Two of these run lengthwise under the riders' cradle of a weeding cart, 40 a year. Measured forward from the face where the arm meets the rear toolbar, a lifting plate holds its outer side from 558 to 810 mm, and a stay tube is welded along its top as far as 1,090 mm. Cross-beams for mats and seat join its inner side at 160, 690 and 970 mm. A floating tool frame hangs on two 24 mm bosses through the arm, at 1,130 mm (hinge) and 1,270 mm (stop), both 10 mm above the toolbar's mid-height. The frame's cheeks straddle the arm, 42.4 mm apart, with a 1 mm bush flange on each side. If someone steps on the frame's end, the stop is pressed down with 12 kN and the hinge pulled up with 10.8 kN, the frame's own weight included.

The arm is a long straight beam with attachments on three sides, so a sawn length of rectangular tube suits it: flat faces for every weld, and stiff in bending and twist. The cheeks and flanges leave 40.4 mm, which sets the width at 40 mm.

The worst bending is at the hinge, ahead of the stay: 12 kN x 140 mm = 1.68 kN m. A 60 x 40 x 2 mm section, standing on edge, has about 5,100 mm³ left at the hinge hole. That gives about 330 MPa even if the welded-in boss carries nothing, so I use S355, not mild steel.

Two pairs of 24.25 mm holes take the bosses, which slip in and are welded to both walls. The tube is 1,305 mm long and ends 35 mm past the stop's axis. That leaves metal round the boss and room for a plug in the open end.

The part in CadQuery (millimetres):

```python
"""Arm: x across, y forward, z up from its mid-height. y = 0 lies 410 ahead of the rear toolbar's face; CRADLE_Z and the pins' heights are from the ground."""

import math
import cadquery as cq


def sin(degrees):
    return math.sin(math.radians(degrees))


def cos(degrees):
    return math.cos(math.radians(degrees))


def toward(point, length, degrees):
    """The point that lies so far from another, at that angle."""
    return point[0] + length * cos(degrees), point[1] + length * sin(degrees)


ARM_W = 40
ARM_H = 60
CRADLE_Z = 240
ARM_END = 895
BAR_W = 40
REAR_BAR_Y = -430
FLOAT_AT = (720, 250)
FLOAT_STOP_R = 140
FLOAT_PINS = [FLOAT_AT, toward(FLOAT_AT, FLOAT_STOP_R, 0)]
BOSS_D = 24


def box_tube(plane, w, h, wall, start, end):
    """Hollow section about the plane's normal; its corner radius is the wall and a half."""
    section = (
        cq.Sketch()
        .rect(w, h)
        .vertices()
        .fillet(1.5 * wall)
    )
    hollow = (
        cq.Sketch()
        .rect(w - 2 * wall, h - 2 * wall)
        .vertices()
        .fillet(0.5 * wall)
    )
    base = cq.Workplane(plane).workplane(offset=start)
    tube = base.placeSketch(section).extrude(end - start)
    return tube.cut(base.placeSketch(hollow).extrude(end - start))


pin_bores = (
    cq.Workplane("YZ")
    .pushPoints([(y, z - CRADLE_Z) for y, z in FLOAT_PINS])
    .circle((BOSS_D + 0.25) / 2)
    .extrude(ARM_W, both=True)
)

arm = box_tube("ZX", ARM_H, ARM_W, 2, REAR_BAR_Y + BAR_W / 2, ARM_END).cut(pin_bores)

result = arm
```
